A robot's drive is enclosed by two formed ABS shells, a lower tub and an upper lid, that meet with a 0.5 mm gap. The gap must be covered from inside, and the lid guided into place. Datum: the end wall's outside, x toward the rounded nose.

- Shells 3 mm thick and 518 mm long; half width 156 mm at the end wall, narrowing by 0.025 mm per mm
- Inside the nose: a 294 mm radius between two corners of 48.5 mm
- The tub's sides lean inward by about 3° below the seam
- The lid's nose leans inward by about 15° above the seam
- On one side, the robot's base fills the first 110 mm; on the other, the gap runs on across 45 mm of the end wall
- The lid is lifted off for service and must find its place again without measuring
- Splashes from outside; no load beyond guiding the lid
- 600 a year

A lip formed into the shells would complicate their tools, so a separate strip does the job. It is ABS like the shells, which lets it be glued into the tub's rim. A straight piece is sawn from 2 mm sheet and bent hot over a form. It is not laser cut, as ABS melts under the beam and gives off hydrogen cyanide.

It is 18 mm wide: 13.5 mm lie in the tub for the glue, 0.5 mm spans the gap and 4 mm stand up behind the lid's edge. That closes the straight way through the gap along the strip, and guides the lid. By itself it leaves the gap open across 45 mm of the end wall and for about 10 mm at either end of the strip. So closed-cell foam tape, 3 mm wide and 1 mm thick, is stuck on the tub's rim there once the strip is glued in. It runs on for 5 mm beside each end of the strip, to leave no slit between them, and the lid squeezes it to 0.5 mm.

The strip stands upright while the tub's wall leans in by about 0.7 mm over that depth. So it is set 0.8 mm inside the wall at the sides. At the nose it is 1.5 mm, because the lid leans in there by just over 1 mm along the strip's upper 4 mm. The glue has to fill up to about 2 mm at the corners, so it is a two-part methacrylate; solvent cement bridges no such gap. Its bends have outer radii of 47, 285 and 47 mm, with 3 mm flats between them. One end starts 10 mm from the end wall, the other at 120 mm, clear of the base.

The part in CadQuery (millimetres):

```python
"""Seam band. The origin is the lower edge of its outer face, at the end 10 mm from the end wall; x runs along that side toward the nose, y up, z toward the inside of the cover"""

import math
import cadquery as cq

COVER_HALF = 156
COVER_LENGTH = 518
COVER_T = 3
COVER_TAPER = 0.025
# Beyond both ends of the band, foam tape on the tub's rim closes the gap
BAND_T, BAND_BELOW, BAND_ABOVE, BAND_PLAY, BAND_RADII, BAND_FLAT, BAND_ENDS = 2, 14, 4, (0.8, 1.5), (285, 47), 3, (10, 120)


def band_runs():
    """Start of the seam band's outer face, its straight lengths, and the outer radius and angle of each bend between them."""
    (nose_r, corner_r), taper = BAND_RADII, math.atan(COVER_TAPER)
    half, centre = COVER_HALF - COVER_T - BAND_PLAY[0], COVER_LENGTH - COVER_T - BAND_PLAY[1] - nose_r
    reach = (half - COVER_TAPER * centre) * math.cos(taper) - corner_r
    corner = math.atan2(BAND_FLAT, nose_r - corner_r) + math.acos(reach / math.hypot(BAND_FLAT, nose_r - corner_r))
    nose = math.pi / 2 - taper - corner
    side_end = centre + (nose_r - corner_r) * math.cos(nose) - BAND_FLAT * math.sin(nose) + corner_r * math.sin(taper)
    outer, inner = [(side_end - x) / math.cos(taper) for x in BAND_ENDS]
    bends = [(corner_r, math.degrees(corner)), (nose_r, 2 * math.degrees(nose)), (corner_r, math.degrees(corner))]
    return (BAND_ENDS[0], half - COVER_TAPER * BAND_ENDS[0]), [outer, BAND_FLAT, BAND_FLAT, inner], bends


_, lengths, bends = band_runs()


def face_points(inset):
    """Ends of the straights and bends along the band, at a depth below its outer face."""
    x, z, heading = lengths[0], inset, 0
    points = [(0, inset), (x, z)]
    for (radius, angle), length in zip(bends, lengths[1:]):
        r, turned = radius - inset, heading + math.radians(angle)
        x += r * (math.sin(turned) - math.sin(heading))
        z += r * (math.cos(heading) - math.cos(turned))
        points.append((x, z))
        heading = turned
        x += length * math.cos(heading)
        z += length * math.sin(heading)
        points.append((x, z))
    return points


# Out along the outer face, back along the inner one
profile = cq.Workplane("XZ").moveTo(0, BAND_T)
for side in (face_points(0), face_points(BAND_T)[::-1]):
    profile = profile.lineTo(*side[0]).lineTo(*side[1])
    for bend_end, run_end in zip(side[2::2], side[3::2]):
        profile = profile.tangentArcPoint(bend_end, relative=False).lineTo(*run_end)

result = profile.close().extrude(-BAND_BELOW - BAND_ABOVE)
```
